An upright plate at the tail of a model aircraft carries the motor, the rear end of the drive shaft and the canopy's hinge. Heights are from the drive shaft's axis, widths from the middle plane.

- Its front face lies on a moulded block with holes for 2.9 mm screws at heights 19 and 30.
- The shaft runs in a flanged bearing: 11 mm outside, 5 mm wide including a 12.5 × 1 mm flange, which faces the rear.
- The motor hangs on the front, its 4 mm shaft at height 52.8. It has M3 threads 25 mm apart on a level line, and must move 1 mm up and down to tension its belt.
- The canopy turns about a level axis at height 43, on M3 screws that come in from both sides through spacers ending 20 mm from the middle.
- Loads: 35 N of belt pull plus pretension, 0.27 N m of motor torque, a 105 g motor.
- The motor gets hot.
- 1,500 plates a year.

A hot motor and a fixed belt distance call for metal, and every interface lies in one plane or on its edge. A flat 6061-T6 plate, cut by laser, does the whole job without a bend.

The hinge screws set the thickness. They thread into the plate's own edges, and 5 mm leaves 1 mm of metal on each side of an M3 thread. The same 5 mm covers the 4 mm of bearing behind its flange.

The outline follows the loads. It is 18 mm wide round the bearing and the block's screws, and widens to 40 mm at height 43 to reach the spacers. The motor's screw slots are 3.6 mm wide with 2 mm between end centres, and the shaft's window is lengthened likewise, so the motor moves 1 mm each way.

A laser edge is too rough for a bearing, so the seat is reamed to 10.985 mm for a light press.

The part in CadQuery (millimetres):

```python
"""Motor plate. Lies flat: the drive shaft at the origin, the motor toward +y"""

import cadquery as cq

SHAFT_Z = 41
ARM_Z = 60
ARM_RISE = ARM_Z - SHAFT_Z
SEAT_LEAD = 0.3
CLEAR_3 = 3.2
BEARING_D = 11
MOTOR_RISE = 52.8
MOTOR_SCREW_Y = 12.5
SEAT_SCREWS_Z = (ARM_RISE, 30)
PLATE_T, PLATE_NECK_R, PLATE_WING, PLATE_HEAD_R, PLATE_SLOT, PLATE_SLOT_W, PLATE_WINDOW_D, PLATE_TAP = 5, 9, 20, 17, 2, 3.6, 9, 6.5
PLATE_SEAT_D = BEARING_D - 0.015
PIVOT_Z = 84


def plate_outline():
    wing = PIVOT_Z - SHAFT_Z
    half = [(PLATE_NECK_R, wing - 13), (PLATE_WING, wing - 5), (PLATE_WING, wing + 5), (PLATE_HEAD_R, MOTOR_RISE + 6), (PLATE_NECK_R, MOTOR_RISE + 10)]
    return (
        cq.Workplane("XY")
        .moveTo(-PLATE_NECK_R, 0)
        .threePointArc((0, -PLATE_NECK_R), (PLATE_NECK_R, 0))
        .polyline(half + [(-x, y) for x, y in half[::-1]], includeCurrent=True)
        .close()
    )


plate = plate_outline().extrude(PLATE_T).edges("|Z").edges("not <Y").fillet(3.5)

# The bearing seat, with the chamfer at its mouth
plate = (
    plate.cut(cq.Workplane("XY").circle(PLATE_SEAT_D / 2).extrude(PLATE_T))
    .faces(">Z")
    .edges(cq.selectors.NearestToPointSelector((0, 0, PLATE_T)))
    .chamfer(SEAT_LEAD)
)

screws = cq.Workplane("XY").pushPoints([(0, z) for z in SEAT_SCREWS_Z]).circle(CLEAR_3 / 2).extrude(PLATE_T)
window = cq.Workplane("XY").center(0, MOTOR_RISE).slot2D(PLATE_SLOT + PLATE_WINDOW_D, PLATE_WINDOW_D, 90).extrude(PLATE_T)
slots = (
    cq.Workplane("XY")
    .pushPoints([(MOTOR_SCREW_Y, MOTOR_RISE), (-MOTOR_SCREW_Y, MOTOR_RISE)])
    .slot2D(PLATE_SLOT + PLATE_SLOT_W, PLATE_SLOT_W, 90)
    .extrude(PLATE_T)
)
plate = plate.cut(screws).cut(window).cut(slots)

for side in (1, -1):
    pivot = cq.Workplane("YZ", origin=(side * PLATE_WING, PIVOT_Z - SHAFT_Z, PLATE_T / 2))
    plate = plate.cut(pivot.circle(3 / 2).extrude(-side * PLATE_TAP))
    plate = plate.cut(pivot.circle(2.5 / 2).extrude(-side * (PLATE_TAP + 1.5)))

result = plate
```
